- Joins a gearmotor, its watertight can and its output bearing to the side wall of a pool robot. Distances run outward from the motor's mounting face.
- Motor: 32 mm pilot, four M4 screws on a 30.5 mm radius.
- Can, from the motor's side: 72 mm bore, 100 mm flange with a 3 mm O-ring in its end face at 5 mm, four M4 screws on a 45 mm radius.
- Wall: inner face at 13 mm, 12.7 mm plastic plate, 44.2 mm hole, four M5 screws on a 45 mm radius, midway between the can's. One of them also holds a zinc anode on the wall's outer face, and connects it to this part.
- Shaft: 20 mm coupling up to 25 mm, bearing 15 × 28 × 7 at 26 mm, lip seal 12 × 22 × 7 at 34 mm.
- A pulley begins at 46.6 mm. Its belt pulls up to 355 N at 56 mm.
- Works 4 m deep in chlorinated water.
- Make 240 a year.

Motor pilot, bearing and seal must share one axis, and the part must stay tight for years. I turn it from 6061 aluminium with those three seats in one chucking, then hard-anodise it against the pool water. That coat insulates, so I mask the M5 thread of the anode's screw and leave it bare: through it the zinc protects the aluminium wherever the coat is scratched.

The bores step down outward, 32, 28 and 22 mm, so seal and bearing both go in from the motor's side. A 2.5 mm lip stops the seal.

A 44 mm nose passes through the wall and carries the bearing out to 29.5 mm at its centre. The belt then overhangs it by only 26.6 mm. The nose ends at 43.5 mm, 3 mm short of the pulley.

The 100 mm flange is 8 mm thick, and a 71.9 mm spigot centres the can. Together they give 13 mm behind the motor screws. Their holes are 9.25 mm deep at the drill's end, so they stay blind and can't leak. The eight holes at 45 mm radius go right through, but lie outside the O-ring.

CAD program (FreeCAD, mm):

```python
"""Drive head."""

import math
import FreeCAD as App
import Part
from FreeCAD import Vector

GEAR_SCREW_R = 30.5
PILOT_D = 32
HEAD_D, HEAD_FLANGE, HEAD_SPIGOT, HEAD_SCREW_R, NOSE_D = 100, 8, 5, 45, 44
SHAFT_D = 12
BEARING_D = 28
BEARING_W = 7
SEAL_D = 22
SEAL_W = 7
BEARING_AT = 26
LIP_T = 2.5
BEARING_SEAT = BEARING_D + 0.02
CAN_BORE = 72
PITCHES = {3: 0.5, 4: 0.7, 5: 0.8, 6: 1, 12: 1.5, 20: 1.5}


def polar(r, angle):
    return r * math.cos(math.radians(angle)), r * math.sin(math.radians(angle))


def ring_of(r, count, start=0):
    return [polar(r, start + 360 * k / count) for k in range(count)]


def half_section(*corners):
    """Half the section of a turned piece, as (radius, z); a corner's third number is its chamfer."""
    places = [Vector(c[0], 0, c[1]) for c in corners]
    points = []
    for i, corner in enumerate(corners):
        here = places[i]
        if len(corner) > 2:
            for other in (places[i - 1], places[(i + 1) % len(places)]):
                points.append(here + (other - here).normalize() * corner[2])
        else:
            points.append(here)
    return Part.Face(Part.makePolygon(points + points[:1]))


def drill_depth(d, depth):
    return depth + 2.5 * PITCHES[d]


def tapped(d, depth):
    """A blind tapped hole from z = 0 up, with the drilled hole beyond it."""
    thread = Part.makeCylinder(d / 2, depth)
    drilled = Part.makeCylinder((d - PITCHES[d]) / 2, drill_depth(d, depth))
    return thread.fuse(drilled).removeSplitter()


HEAD_L = BEARING_AT + BEARING_W + 1 + SEAL_W + LIP_T
GEAR_THREAD = 7.5

face, back = HEAD_SPIGOT, HEAD_SPIGOT + HEAD_FLANGE
section = half_section((PILOT_D / 2, 0, 0.5), (CAN_BORE / 2 - 0.05, 0, 0.5), (CAN_BORE / 2 - 0.05, face), (HEAD_D / 2, face, 0.5), (HEAD_D / 2, back, 0.5), (NOSE_D / 2, back),
                       (NOSE_D / 2, HEAD_L, 1), (SHAFT_D / 2 + 1, HEAD_L), (SHAFT_D / 2 + 1, HEAD_L - LIP_T), (SEAL_D / 2, HEAD_L - LIP_T), (SEAL_D / 2, BEARING_AT + BEARING_W, 0.5),
                       (BEARING_SEAT / 2, BEARING_AT + BEARING_W), (BEARING_SEAT / 2, BEARING_AT - 2, 0.5), (PILOT_D / 2, BEARING_AT - 2))
head = section.revolve(Vector(0, 0, 0), Vector(0, 0, 1), 360)

holes = [tapped(4, GEAR_THREAD).translated(Vector(x, y, 0)) for x, y in ring_of(GEAR_SCREW_R, 4, 45)]
for d, start in ((4, 0), (5, 45)):
    for x, y in ring_of(HEAD_SCREW_R, 4, start):
        holes.append(Part.makeCylinder(d / 2, HEAD_FLANGE + 2, Vector(x, y, face - 1)))
head = head.cut(holes)

result = head
Part.show(result)
```
